Six of these a year carry a tracked rover on its rubber tracks. Each turns freely on a fixed-height 3 mm steel axle, 14.3 mm above the floor, with 2.8 mm of track under it.

Take the track's middle plane as datum. Inside the track run two rows of guide lugs, 1.4 mm high. Their inner faces are 8 mm apart and their outer faces 11.4 mm. The band they stand on is 12 mm wide. The chassis face that the wheel runs against lies 14.5 mm inboard. Outboard, a retaining cap of 7.2 mm diameter and 5.2 mm length has its inner face at 1.0 mm.

The next wheel is 30 mm away. In the worst case one wheel takes the whole rover, 5.1 N, at about 80 rpm, on dusty indoor floors and without oil.

The floor height and the track's thickness fix the tread radius: 14.3 - 2.8 = 11.5 mm. The lugs fix the profile. A raised tread 7 mm wide runs between them with 0.5 mm each side, and the rim steps down 1.6 mm beside it, so the 1.4 mm lugs hang free.

I print it in PA12, which runs dry on steel, and ream the bore to 3.2 mm. A hub reaches 14.3 mm inboard, so the wheel spaces itself from the chassis with 0.2 mm of play. It also makes the bore 14.6 mm long, and 0.2 mm of clearance over that length lets the wheel tilt by less than one degree. A thin disc alone would wobble against the lugs.

The web is 1.6 mm thick and ends 0.2 mm short of the cap. A collar of 7.7 mm bore surrounds the cap with 0.25 mm to spare and helps to keep fluff off the axle. The corners where the web meets the rim and the hub have 0.5 mm fillets.

The model, in build123d:

```python
"""Road wheel."""

import math
from build123d import *

TAPER = 1  # degrees, on the wheel's rim, tread and collar
LEAD_IN, ROOT_FILLET = 0.3, 0.5
PLATE_W = 60
TRACK_Y = 44.5
AXLE_BORE = 3.2
ROAD_R = 11.5
TREAD_W, WHEEL_W, RIM_STEP, RIM_T, WHEEL_WEB = 7, 11.6, 1.6, 1.2, 1.6
END_PLAY = 0.2
WHEEL_HUB_L = TRACK_Y - PLATE_W / 2 - END_PLAY
BOSS_D, BOSS_BORE, BOSS_H = 10, 7.7, 4.2
WEB_HOLE = 3.6


def slope(height, degrees=TAPER):
    return height * math.tan(math.radians(degrees))


def outline(points, plane=Plane.XY):
    with BuildSketch(plane) as sketch:
        with BuildLine():
            Polyline(*points, close=True)
        make_face()
    return sketch.sketch


def turned(points, mode=Mode.ADD):
    """Revolves the section (radius, z) about z."""
    revolve(outline(points, Plane.XZ), Axis.Z, mode=mode)


def rim_section(tread):
    """Web, rim and raised tread of a wheel: the track's lugs run on both sides of the tread."""
    rim, edge, step = tread - RIM_STEP, WHEEL_W / 2, TREAD_W / 2
    half = [(tread - slope(step), step - LEAD_IN), (tread - LEAD_IN, step), (rim + slope(edge - step), step), (rim, edge - LEAD_IN), (rim - LEAD_IN, edge),
            (rim - RIM_T, edge), (rim - RIM_T - slope(edge), WHEEL_WEB / 2), (0, WHEEL_WEB / 2)]
    return [(r, -z) for r, z in reversed(half)] + [(tread, 0)] + half


def web_corners(wheel, beyond):
    """The round inside corners on both faces of a wheel's web, outside that radius."""
    circles = wheel.edges().filter_by(GeomType.CIRCLE)
    return circles.filter_by(lambda edge: abs(abs(edge.arc_center.Z) - WHEEL_WEB / 2) < 0.01 and edge.radius > beyond)


tread = ROAD_R
hole_circle = None

web, bore = WHEEL_WEB / 2, AXLE_BORE / 2
with BuildPart() as wheel:
    turned(rim_section(tread))
    turned([(0, -web), (4, -web), (3.3, -WHEEL_HUB_L), (0, -WHEEL_HUB_L)])  # the hub, which spaces it from the chassis
    turned([(BOSS_BORE / 2, web), (BOSS_D / 2 + slope(BOSS_H), web), (BOSS_D / 2, BOSS_H), (BOSS_BORE / 2 + slope(BOSS_H), BOSS_H)])  # collar round the cap
    fillet(web_corners(wheel, BOSS_BORE / 2 + 0.1), ROOT_FILLET)
    turned([(0, web), (bore, web), (bore, 0.5 - WHEEL_HUB_L), (bore + 0.5, -WHEEL_HUB_L), (0, -WHEEL_HUB_L)], Mode.SUBTRACT)
    if hole_circle:
        with PolarLocations(hole_circle, 3, start_angle=60):
            Cylinder(WEB_HOLE / 2, WHEEL_WEB, mode=Mode.SUBTRACT)

result = wheel.part
```
